A drive belt passes above the ear of a sliding plate and has to be joined to it. This part fills the height between them.

- The belt's toothed face looks up and runs 10.9 mm above the ear. The belt is 6 mm wide, and its back is 0.6 mm thick.
- A toothed clamp, 20 × 29 × 4 mm, comes down on the belt from above. It reaches 5 mm past the belt's middle on one side and 24 mm on the other, where its screw holes are.
- The ear has M3 threads 8 and 14 mm from the belt's middle.
- The belt pulls with up to 36 N, both ways along its length, and must keep its height.
- 20 a year; dry indoor air.

The belt must run straight from pulley to pulley, so the block's height is the belt's height: 10.9 mm to the toothed face. A rebate in the top, 0.5 mm deep, takes the belt's back. Since the back is 0.6 mm thick, the clamp squeezes it by 0.1 mm before it meets the block.

The rebate starts 4 mm from the belt's middle, 1 mm clear of its edge, and is open at the other side, so the belt slips in sideways.

The plan is 20 × 29 mm, the same as the clamp's, which gives the clamp a full seat beside the belt. Two 3.4 mm holes run right through: the same two M3 screws hold clamp, belt and block to the ear. The pull tips the block with only 36 × 10.9 ≈ 390 N mm over a 20 mm long foot. It also runs 11 mm beside the middle of the two screws, and so turns the block with 36 × 11 ≈ 400 N mm. The screws stand 6 mm apart, so the nearer one takes 36 / 2 + 400 / 6 ≈ 85 N. Tightened to 1 kN, it holds 150 N by friction at a coefficient of 0.15.

It is milled from 6061-T6 and anodised.

The part in CadQuery (millimetres):

```python
"""X belt block."""

import cadquery as cq

floor_t = 7
wall_h = 98
deck_t = 10
deck_z = floor_t + wall_h
guide_h = 13
seat_depth = 1
saddle_t = 10
saddle_z = deck_z + deck_t + guide_h - seat_depth
saddle_top = saddle_z + saddle_t
carriage_t = 10
carriage_z = saddle_top - seat_depth + guide_h
riser_z = carriage_z + carriage_t
belt_w = 6
belt_t = 0.6
pulley_root_r = 6.1
clamp_l, clamp_w, clamp_edge = 20, 29, 5
x_clamp_screws = (8, 14)  # from the belt's middle
belt_gap = belt_t - 0.1  # the clamp squeezes the belt's back
x_axis_z = 176
CLEAR = {3: 3.4, 4: 4.5, 5: 5.5, 8: 9}

belt_block_h = x_axis_z - pulley_root_r - riser_z
clamp_y = (clamp_edge - clamp_w, clamp_edge)  # across the belt, from its middle
belt_rebate = -belt_w / 2 - 1

rebate = cq.Workplane("XY", origin=(0, belt_rebate, belt_block_h - belt_gap)).box(
    clamp_l, clamp_y[1] - belt_rebate, belt_gap, centered=(True, False, False)
)

block = (
    cq.Workplane("XY", origin=(0, clamp_y[0], 0))
    .box(clamp_l, clamp_w, belt_block_h, centered=(True, False, False))
    .cut(rebate)
    .copyWorkplane(cq.Workplane("XY", origin=(0, 0, belt_block_h)))
    .pushPoints([(0, -y) for y in x_clamp_screws])
    .hole(CLEAR[3])
)

result = block
```
